A mobile robot of about 300 kg drives and brakes on two wheels. This part is the running surface of one of them.

- Sits on an aluminium rim, 176 mm in diameter and 50 wide, with a 0.5 mm chamfer at each edge.
- Axle 95 mm above the floor; the wheel arch has a radius of 105 mm, and the wheel can rise 8 mm in it.
- Wheel load 660 N on level floor, up to about 890 N on a crest.
- Drive torque up to 57 N m, speed 2 m/s.
- Turns on the spot often, on smooth indoor floors with 5 mm steps.
- Must not creep on the rim or peel at its edges.
- 600 a year.

Grip and wear on smooth floors call for an elastic, tough skin, so I take thermoplastic polyurethane and mould it onto the turned rim over a bonding agent. The bond then carries the torque, almost all of it under the patch that stands on the floor: 57 N m at 95 mm radius is 600 N, on a patch roughly 15 mm long and 41 wide, or about 1 MPa. A sound bond of polyurethane to aluminium holds several times that. No keys or grooves are needed.

Axle height and rim leave a layer 7 mm thick. It stays 10 mm clear of the arch on a level floor, and just under 2 mm at the top of the wheel's travel.

The tread is 49 mm wide on the 50 mm rim. It ends where the rim's 0.5 mm chamfers begin; they stay bare and give the mould hard metal to close on. Both outer corners are rounded to 4 mm, because a wheel that scrubs round on the spot would tear at a sharp edge and start to peel there.

The part in build123d (millimetres):

```python
"""Tread."""

import math
from build123d import *

def sin(a):
    return math.sin(math.radians(a))


def tan(a):
    return math.tan(math.radians(a))


WHEEL_R = 95
WHEEL_W = 50
TREAD_T = 7


def outline(points, plane=Plane.XY):
    """A face through corners (u, v) or (u, v, r): r rounds the corner, a negative r chamfers it."""
    if sum(a[0] * b[1] - b[0] * a[1] for a, b in zip(points, [*points[1:], points[0]])) < 0:
        points = points[::-1]
    corners = []
    for before, here, after in zip([points[-1], *points[:-1]], points, [*points[1:], points[0]]):
        p, r = Vector(here[:2]), here[2] if len(here) > 2 else 0
        a, b = (Vector(before[:2]) - p).normalized(), (Vector(after[:2]) - p).normalized()
        half = a.get_angle(b) / 2
        leg = r / tan(half) if r > 0 else -r
        corners.append((p + a * leg, p + (a + b).normalized() * (r / sin(half) - r) if r > 0 else None, p + b * leg))
    edges = []
    for (start, middle, end), following in zip(corners, [*corners[1:], corners[0]]):
        if middle is not None:
            edges.append(Edge.make_three_point_arc(start, middle, end))
        elif (end - start).length > 1e-6:
            edges.append(Edge.make_line(start, end))
        if (following[0] - end).length > 1e-6:
            edges.append(Edge.make_line(end, following[0]))
    return plane * Face(Wire(edges))


def section(points):
    """Half of a turned piece: corners (radius, z)."""
    return outline(points, Plane.XZ)


with BuildPart() as tread:
    revolve(section([(WHEEL_R - TREAD_T, 0.5), (WHEEL_R, 0.5, 4), (WHEEL_R, WHEEL_W - 0.5, 4), (WHEEL_R - TREAD_T, WHEEL_W - 0.5)]))

result = tread.part
```
